At each end of a magnet rotor we want a ring that closes off the magnets and gives us metal to drill away when we balance it. Two per motor, 12,000 a year.

Datum is the front end of the magnet core. The front ring has 3 mm between a shaft collar and that core; the rear one sits against the core's other end. Both go on a ground steel journal of 14.028 mm, hot, and must still grip at 120 °C and 7,000 rpm.

The magnets' crowns lie on a 27.3 mm circle. A fibre wrap is wound over magnets and rings together and needs an even bed without sharp edges. The rings lie right beside the magnets' ends and must not lead their flux away.

Steel would short-circuit the magnets' ends, so the ring is brass. It is also heavy, which helps when metal has to be drilled off a small rotor, and C360 turns and drills cleanly. The ring is turned, bored and parted off the bar, then faced.

The outside is 27.3 mm, level with the magnets' crowns, so the wrap runs on without a step. Thickness is the 3 mm available. Chamfers of 0.3 mm on all edges protect the fibres and help the ring onto the shaft.

Brass grows more than steel: on this journal the difference is about 0.013 mm at 120 °C. The bore is therefore 13.988 mm, which gives 0.040 mm of grip when cold and leaves about 0.027 mm when hot.

The part in build123d (millimetres):

```python
"""Balance ring.

z runs rearward from the ring's front face, which lies 3 mm ahead of the magnet core's front end on the front ring and 56 mm behind it on the rear one.
"""

from build123d import *

SHAFT_CHAMFER = 0.3
HUB_BORE = 14
HUB_GRIP = 0.028
HUB_AF = 21.2
GLUE_LINE = 0.05
MAGNET_T = 3
BALANCE_T = 3
BALANCE_GRIP = 0.04
ROTOR_D = HUB_AF + 2 * (GLUE_LINE + MAGNET_T)  # the wrapped rotor runs with a gap of 0.45, of which all tolerances together take 0.3


def outline(points, plane=Plane.XZ, radii=None):
    """A closed sketch through points; radii rounds the corners of those numbers."""
    with BuildSketch() as flat:
        with BuildLine():
            Polyline(*points, close=True)
        make_face()
        for k, radius in (radii or {}).items():
            fillet(flat.vertices().sort_by_distance((*points[k], 0))[0], radius)
    return plane * flat.sketch


HUB_JOURNAL = HUB_BORE + HUB_GRIP
BALANCE_BORE = HUB_JOURNAL - BALANCE_GRIP

r, outer, c = BALANCE_BORE / 2, ROTOR_D / 2, SHAFT_CHAMFER
with BuildPart() as ring:
    revolve(outline([(r + c, 0), (outer - c, 0), (outer, c), (outer, BALANCE_T - c), (outer - c, BALANCE_T), (r + c, BALANCE_T), (r, BALANCE_T - c), (r, c)]), Axis.Z)

result = ring.part
```
